Background: a sliding rod carries the force of a balance spring to a roller on a cam, inside a robot's upper arm.

Heights are from the rod's lower end, at its lowest position; it rises 28 mm.
- Two plain bushes, 25 bore and 25 long, start at 35.5 and 91.5.
- Lower end: a roller fork, with a central M8 screw that enters 14 mm and two 4 mm dowels on a 17 circle, 6 mm proud.
- Upper end, at 128: a spring seat on a central M8 screw that enters 14 mm.
- A fixed 4 mm dog point at 75.5 reaches 2 mm into the rod and must stop it turning.
- Forces: 8.2 kN along the rod. Up to 1.2 kN sideways at the roller's axis, then 65 mm from the lower bush.
- It slides at every arm movement, for years. Make 120 a year.

Wear in the bushes decides the surface, so I turn the rod from C45, induction-harden the skin and grind it to 24.96. Strength is no problem: the side force bends it at the lower bush with 1.2 kN × 65 mm = 78 N m, about 50 MPa.

Both ends have M8 threads 16 mm deep. The lower end also has two dowel holes. One is 4.0 and locates the fork; the other is 4.1 and only fixes the angle, so small errors in pitch don't jam it.

A keyway 4.1 wide and 2.5 deep runs from 42.5 to 80.5 mm. It covers the 28 mm stroke and leaves 3 mm beyond the dog at each end. Its inner corners have 0.5 mm fillets against cracks in the hardened skin. The ends are chamfered 0.8 mm to enter the bushes without scraping the lining.

Sharp outer edges on the keyway would scrape the lining: its lower end runs into the lower bush whenever the rod sinks below 18 mm of rise, and its upper end into the upper bush above 11 mm. So the keyway's mouth has a 0.3 mm radius all round, polished after grinding. The dog still bears on about 1.5 mm of the flank: of its 2 mm reach, the rod's curve takes 0.17 mm and the radius 0.36 mm.

The model, in build123d:

```python
"""Plunger."""

import math
from dataclasses import dataclass
from functools import cache
from build123d import *

ADD, CUT = Mode.ADD, Mode.SUBTRACT
PITCH = {3: 0.5, 4: 0.7, 5: 0.8, 6: 1, 8: 1.25, 10: 1.5, 12: 1.75, 16: 2}
SUNK_BELOW = 0.5  # countersunk heads lie this far under the surface
SLIP = {40: 0.04, 80: 0.08, 120: 0.1, 250: 0.13}  # play of a spigot, up to each diameter
BAND_T = 0.8


@dataclass(frozen=True)
class Collar:
    """A socket on a spigot.  A radial dowel clocks the two, and countersunk screws draw the socket's wall down on the spigot,
    so many that their friction alone bears the joint's peak torque and tilt.  Dowel and screws"""
    d: float
    bore: float
    width: float
    screw: int
    length: int
    count: int
    rows: tuple  # from the socket's mouth
    band: float = BAND_T  # depth of the seat for the band that hides the screws

    @property
    def seat(self):
        return self.d - 2 * self.band

    def radial(self, pitches, r, z):
        return Rot(0, 0, pitches * 360 / self.count) * Pos(r, 0, z) * Rot(0, 90, 0)

    @property
    def spots(self):
        """Tops of the screw heads, from the socket's mouth."""
        return [self.radial(k + 0.5, self.seat / 2 - SUNK_BELOW, z) for z in self.rows for k in range(self.count)]

    @property
    def pin(self):
        """The dowel's hole, on the outside of the socket."""
        return self.radial(1, self.seat / 2, self.rows[0])

    @property
    def pin_length(self):
        return 10 if self.seat - self.bore < 12 else 12


@dataclass(frozen=True)
class Circlet:
    """A circle of screws."""
    pcd: float
    count: int
    screw: int
    start: float = 0

    @property
    def points(self):
        return [polar(self.pcd / 2, self.start + k * 360 / self.count) for k in range(self.count)]


@dataclass(frozen=True)
class Reducer:
    """Hollow strain wave unit with its crossed roller bearing"""
    size: int
    ratio: int
    flange: float
    flange_t: float
    body: float
    depth: float  # of the body behind the flange
    nose: float  # from the flange's seat to the output face
    length: float  # from the output face to the input end
    bore: float
    shaft: float
    output: float
    input: float
    fixing: Circlet
    out: Circlet
    drive: Circlet
    torques: tuple  # N m: nominal at 2000 rpm, largest average, repeated peak
    grams: tuple  # housing, output, wave generator

    @property
    def input_z(self):
        """Where the input's tapped end meets its shaft."""
        return 9 - self.length

    @property
    def pilot(self):
        return self.shaft + 5


@dataclass(frozen=True)
class Motor:
    """Frameless motor with the bearings, brake and cable tube that go with it"""
    d: float
    stack: float
    winding: float  # height of each end winding
    gap_d: float
    bore: float
    slots: int
    torques: tuple  # N m: lasting, and for seconds
    constant: float  # N m an ampere, and volts a radian a second
    core: float  # diameter of each phase's wire
    lead_hole: float
    grams: tuple  # stack, windings, rotor, brake
    journal: float
    bearing: float
    bearing_kn: float
    shaft_bore: float
    tube: object
    brake_d: float
    brake_torque: float
    brake_screw: int

    @property
    def brake(self):
        return Circlet(self.brake_d - 2 * self.brake_screw - 1, 3, self.brake_screw, 30)

    @property
    def ring(self):
        return self.journal + 9

    @property
    def lead_r(self):
        return self.d / 2 - STATOR_RIM - self.lead_hole / 2 - 0.5

    @property
    def plate_d(self):
        return max(self.brake_d + 4, ENCODER_PLATE_D)


@dataclass(frozen=True)
class Tube:
    """The cable tube turns with the output.  Its ends are turned down for a 67-series bearing and a KM lock nut."""
    d: float
    bore: float
    seat: float
    bearing: tuple  # number, outside, kN
    nut: tuple  # number, pitch, outside, height, grams


@dataclass(frozen=True, eq=False)
class Board:
    """A round drive board.  All plugs stand on its top, open toward the cap: x, y and turn of each."""
    name: str
    d: float
    bore: float
    posts: Circlet
    amps: tuple  # in each phase: lasting, and for seconds
    plugs: dict
    heat_spots: tuple  # where posts under the board take the bridge's heat away
    lead_r: float  # where the motor's wires come up
    flats: tuple = ()  # the angles at which it leaves room for wires
    on_carrier: bool = False  # it lies round the brake, and not behind the encoders

    @property
    def holes(self):
        return Circlet(self.posts.pcd, self.posts.count, self.posts.screw, -self.posts.start - BOARD_TURN)

    @property
    def heat_holes(self):
        """The heat spots in the cartridge's coordinates."""
        return [tuple(Vector(x, -y).rotate(Axis.Z, -BOARD_TURN))[:2] for x, y in self.heat_spots]

    @property
    def lift(self):
        return RING_POST if self.on_carrier else BOARD_POST


def slip(bore):
    """The diameter of a spigot that slides into this bore."""
    return bore - next(play for most, play in SLIP.items() if bore <= most)


def polar(r, degrees):
    return r * math.cos(math.radians(degrees)), r * math.sin(math.radians(degrees))


GEAR_EFFICIENCY = 0.6
SENSOR_SUNK = 6  # the sensor's back lies this far inside the housing's mouth
SENSOR_FLOOR = 6  # under the cable tube's nut
SEAL_HEIGHT = 3
STATOR_RIM = 2
END_WALL = 10
BRAKE_LENGTH = 18
BRAKE_PILOT = 1.5
ENCODER_PLATE_T = 12.5
ENCODER_PLATE_D = 77
OUTPUT_RING_T = 4
LINER_PROUD = 2
BOARD_T = 2
BOARD_TURN = 30
BOARD_POST = 10
RING_POST = 8
PHASE_PLACES = {"U": (-22, 23.5, 0), "V": (0, 28.5, 0), "W": (22, 23.5, 0)}  # x, y, turn of each half bridge
RING_PHASE_PLACES = {p: (*polar(64.5, angle), angle - 90) for p, angle in zip("UVW", (88, 60, 32))}
PHASE_TERMINAL = (5.9, 14.5)


def terminals(places):
    return {p: (*tuple(Vector(x, y) + Vector(PHASE_TERMINAL).rotate(Axis.Z, turn))[:2], turn) for p, (x, y, turn) in places.items()}


ARM_BOARD = Board("Arm drive board", 114, 28, Circlet(86, 3, 3, 60), (21, 51),
                  {**terminals(PHASE_PLACES), "brake": (-47, 9, 90),
                   "tube": (49, 5, -90), "neck": (46.5, -14.5, 70), "wrist": (39, -33, 225), "tube bus": (25, -43, 0), "neck bus": (12, -49, 0),
                   "sensor": (0, -19, 0), "motor encoder": (-38, -33, -45), "output encoder": (21, -34, 0), "panel": (-13, -49, 0)},
                  ((-30, 7), (-5.2, 42), (30, 7)), 62)
SHOULDER_BOARD = Board("Shoulder drive board", 174, 100, Circlet(146, 4, 3, 45), (41, 51),
                       {**terminals(RING_PHASE_PLACES), "brake": (-62, 33, 60), "tube": (53, -33, 58), "neck": (65, -41, 58), "tube bus": (38, -53, 0),
                        "neck bus": (38, -66, 0), "sensor": (-12, -56, 0), "motor encoder": (-54, -34, -90), "output encoder": (8, -57, 0)},
                       tuple(polar(r, angle) for r, angle in ((59, 106), (66, 74), (66, 46), (59, 14))), 66, (), True)


@dataclass(frozen=True)
class Drive:
    """A joint's cartridge.  Heights count from the reducer's output face, +z outward."""
    name: str
    gear: Reducer
    motor: Motor
    board: Board
    rim: Collar  # the narrowest collar that fits the torque sensor
    web: float  # top of the sensor's hub and blades
    blade: float  # thickness
    blade_fillet: float
    carrier_t: float
    ring_t: float  # of the housing's seat ring
    reach: float = 0  # from the output face to the sensor, where cam and drum lie between

    @property
    def torques(self):
        """Lasting and peak torque at the joint: the least of what the motor gives, the board drives and the gear bears."""
        shaft = [min(given, amps * self.motor.constant) for given, amps in zip(self.motor.torques, self.board.amps)]
        return [round(min(given * self.gear.ratio * GEAR_EFFICIENCY, borne)) for given, borne in zip(shaft, self.gear.torques[1:])]

    @property
    def seat_z(self):
        return -self.gear.nose - self.carrier_t

    @property
    def carrier_d(self):
        return round(self.gear.body * 1.055)

    @property
    def stack_z(self):
        return -self.gear.length - 4

    @property
    def hub_z(self):
        return self.stack_z - self.motor.stack - 1

    @property
    def wall_z(self):
        return self.hub_z - self.motor.winding - 1

    @property
    def back_z(self):
        return self.wall_z - END_WALL

    @property
    def plate_z(self):
        return self.back_z - BRAKE_LENGTH

    @property
    def ring_z(self):
        """The encoder plate's back."""
        return self.plate_z - ENCODER_PLATE_T

    @property
    def board_z(self):
        return (self.back_z - BRAKE_PILOT if self.board.on_carrier else self.ring_z) - self.board.lift

    @property
    def cap_post_z(self):
        return self.ring_z if self.board.on_carrier else self.board_z - BOARD_T

    @property
    def plate_board(self):
        """The board that the encoder plate is drilled for."""
        return ARM_BOARD if self.board.on_carrier else self.board

    @property
    def plate_posts(self):
        return self.plate_board.posts

    @property
    def tube_ends(self):
        return self.ring_z - OUTPUT_RING_T, self.reach + SENSOR_FLOOR + self.motor.tube.nut[3] + 1.5

    @property
    def liner_ends(self):
        """It reaches on through the board."""
        return min(self.tube_ends[0], self.board_z - BOARD_T) - LINER_PROUD, self.tube_ends[1] + LINER_PROUD

    @property
    def pin(self):
        """The dowel that clocks the cartridge in its housing."""
        fixing = self.gear.fixing
        return polar(fixing.pcd / 2, fixing.start + 180 / fixing.count)

    @property
    def blades(self):
        return self.rim.count // 2

    @property
    def sensor_screws(self):
        return DRUM_SCREWS if self.reach else self.gear.out

    @property
    def sensor_pilot(self):
        return DRUM_BORE if self.reach else self.gear.pilot

    @property
    def sensor_hub(self):
        return self.sensor_screws.pcd + 2 * self.sensor_screws.screw + 3

    @property
    def rim_bore(self):
        return self.rim.bore - 2 * self.rim.screw - 8

    @property
    def window_radii(self):
        return self.sensor_hub / 2 + 0.5, self.rim_bore / 2 - 0.5


CAM_D = 176
CAM_THROW = 18
DRUM_BORE = 114
DRUM_SCREWS = Circlet(128, 12, 6, 15)
ROLLER_D = 47
ROLLER_Z = CAM_D / 2 - CAM_THROW + ROLLER_D / 2
FORK_ABOVE = 46
PLUNGER_D, PLUNGER_LENGTH, PLUNGER_STUD = 25, 128, 16
PLUNGER_STROKE = 28
KEY_Z, KEY_DOG, KEYWAY_DEPTH, KEYWAY_FILLET = -32, 4, 2.5, 0.5  # a dog point in the plunger's keyway and two dowels in its end keep the roller square to the cam
FORK_PIN, FORK_PINS = (4, 12), Circlet(17, 2, 4, 90)
FORK_PIN_HOLES = (FORK_PIN[0], FORK_PIN[0] + 0.1)  # in the plunger: one locates, the other only clocks
TUBE_30 = Tube(32, 26, 30, (6706, 37, 1.1), (6, 1.5, 45, 7, 43))
MOTOR_150 = Motor(150, 25, 7.5, 116, 98, 36, (9, 10.7), 0.21, 4.6, 11, (877, 710, 603, 640), 40, 52, 3.4, 35, TUBE_30, 92, 8, 4)
GEAR_45 = Reducer(45, 160, 195, 16, 160, 44, 32, 84, 52, 62, 134, 70,
                  Circlet(180, 18, 6, 10), Circlet(100, 12, 8), Circlet(61, 6, 4), (523, 819, 1147), (5900, 1800, 800))
DRIVE_45 = Drive("45", GEAR_45, MOTOR_150, SHOULDER_BOARD, Collar(230, 214, 16, 5, 16, 24, (9.5,)), 21, 4.2, 4, 6, 14, reach=107)
TUBE_D, TUBE_WALL = 126, 5
TUBE_ROOT = Collar(TUBE_D, TUBE_D - 2 * TUBE_WALL, 40, 5, 16, 16, (11, 29), band=0)


@dataclass(frozen=True)
class Housing:
    """A T-shaped joint casting: the barrel's mouth on z = 0, its cap toward -z, its neck along +x."""
    drive: Drive
    barrel: tuple  # diameters at the mouth, the middle and the cap
    length: float
    wall: float
    neck_z: float
    neck: tuple  # (x, radius)
    collar: Collar
    spigot_bore: float = 0  # the neck ends in a spigot with this bore, or else in a socket
    cap: tuple = ()  # depth, diameter of the end face, its shift along x, its tilt
    cap_post: int = 50  # length of the standoffs that carry the cap and the harness clip

    @property
    def drive_z(self):
        return -SENSOR_SUNK - self.drive.reach

    @property
    def seat_z(self):
        return self.drive_z + self.drive.seat_z

    @property
    def mouth_bore(self):
        return self.drive.rim.bore + SEAL_HEIGHT

    @property
    def seal_bore(self):
        return self.drive.rim.bore + 2 * SEAL_HEIGHT

    @property
    def rear_bore(self):
        return self.barrel[2] - 2 * self.wall - 1

    @property
    def throat(self):
        return self.spigot_bore or self.collar.bore - 2 * SOCKET_LEDGE

    @property
    def spigot_length(self):
        """The socket's mouth seats on the shoulder; the tip stays clear, unless it carries the compensator."""
        return self.collar.width - 0.3 * (not self.drive.reach) if self.spigot_bore else 0

    @property
    def neck_end(self):
        """The neck's end face, +z outward."""
        return Plane((self.neck[-1][0], 0, self.neck_z), x_dir=(0, 0, -1), z_dir=(1, 0, 0))

    @property
    def cap_seat_z(self):
        return self.drive_z + self.drive.cap_post_z - self.cap_post


SOCKET_LEDGE = 4
ARM_ROOT = Housing(DRIVE_45, (230, 231, 222), 212, 5, -105,
                   ((0, 90), (50, 99), (90, 99), (125, 92), (160, 81), (192, 69), (207, 65)), TUBE_ROOT, 84, (87, 116, -6, 10), 8)
RIGHT = (1, 0, 0)
UP = (0, 0, 1)
FLIP = Rot(180, 0, 0)


def facing(point, z, x=None):
    """A place whose z axis looks along z; on a wall its y axis is up."""
    return Plane(point, x_dir=x or ((-z[1], z[0], 0) if z[0] or z[1] else RIGHT), z_dir=z).location


def spots(place, points, z=0):
    return [place * Pos(x, y, z) for x, y in points]


def rod(d, z0, z1, mode=ADD):
    """A cylinder along z, at each of the current places."""
    with Locations((0, 0, (z0 + z1) / 2)):
        Cylinder(d / 2, abs(z1 - z0), mode=mode)


def outline(points, plane=Plane.XY):
    with BuildSketch(plane) as sketch:
        with BuildLine():
            Polyline(*points, close=True)
        make_face()
    return sketch.sketch


def half_section(profile):
    """The sketch of a round piece, from its corners as (diameter, z)."""
    return outline([(d / 2, z) for d, z in profile], Plane.XZ)


def turned(profile):
    with BuildPart() as piece:
        revolve(half_section(profile), Axis.Z)
    return piece.part


@cache
def blind_thread(m, depth):
    """The room of a blind tapped hole under z = 0: the thread, and the drill's run-on."""
    core, floor = round(m - PITCH[m], 1), -depth - 3 * PITCH[m]
    return turned([(0, 0), (m, 0), (m, -depth), (core, -depth), (core, floor), (0, floor - 0.18 * core)])


def tapped(points, m, z, depth, way=1):
    """Blind tapped holes in the face at z, which looks along way."""
    cutter = blind_thread(m, depth)
    with Locations(*[Pos(x, y, z) * Rot(0 if way > 0 else 180, 0, 0) for x, y in points]):
        add(cutter, mode=CUT)


def reamed(places, d, depth, milled=True):
    """Blind dowel holes.  On the mill the drill goes on 1 mm past the reamer; on the drill press the reamer follows it."""
    end = [(d, -depth), (d - 0.2, -depth), (d - 0.2, -depth - 1)] if milled else [(d, -depth - 1)]
    cutter = turned([(0, 0), (d, 0), *end, (0, -depth - 1 - 0.18 * d)])
    with Locations(*places):
        add(cutter, mode=CUT)


PLUNGER_Z = ROLLER_Z + FORK_ABOVE
GUIDE_Z = ARM_ROOT.neck[-1][0] + TUBE_ROOT.width
KEYWAY = facing((PLUNGER_D / 2, 0, GUIDE_Z + KEY_Z - PLUNGER_Z - PLUNGER_STROKE / 2), RIGHT, UP)
KEYWAY_LENGTH, KEYWAY_WIDTH = PLUNGER_STROKE + KEY_DOG + 6, KEY_DOG + 0.1
KEYWAY_ROUND = 0.3  # all round its mouth, polished after grinding: it runs into the bushes and mustn't scrape their lining

with BuildPart() as plunger:
    with Locations(Rot(0, 0, 180)):  # keeps the cylinder's seam out of the keyway's mouth
        rod(slip(PLUNGER_D), 0, PLUNGER_LENGTH)
    chamfer(plunger.edges().filter_by(GeomType.CIRCLE), 0.8)
    tapped([(0, 0)], 8, 0, PLUNGER_STUD, -1)
    tapped([(0, 0)], 8, PLUNGER_LENGTH, PLUNGER_STUD)
    for place, d in zip(spots(FLIP, FORK_PINS.points), FORK_PIN_HOLES):
        reamed([place], d, FORK_PIN[1] / 2 + 1, False)
    with BuildSketch(Plane(KEYWAY)):
        SlotOverall(KEYWAY_LENGTH, KEYWAY_WIDTH)
    extrude(amount=-KEYWAY_DEPTH, mode=CUT)
    fillet(plunger.faces().filter_by(Axis.X).edges(), KEYWAY_FILLET)
    fillet(plunger.faces().sort_by(SortBy.AREA)[-1].inner_wires()[0].edges(), KEYWAY_ROUND)

result = plunger.part
```
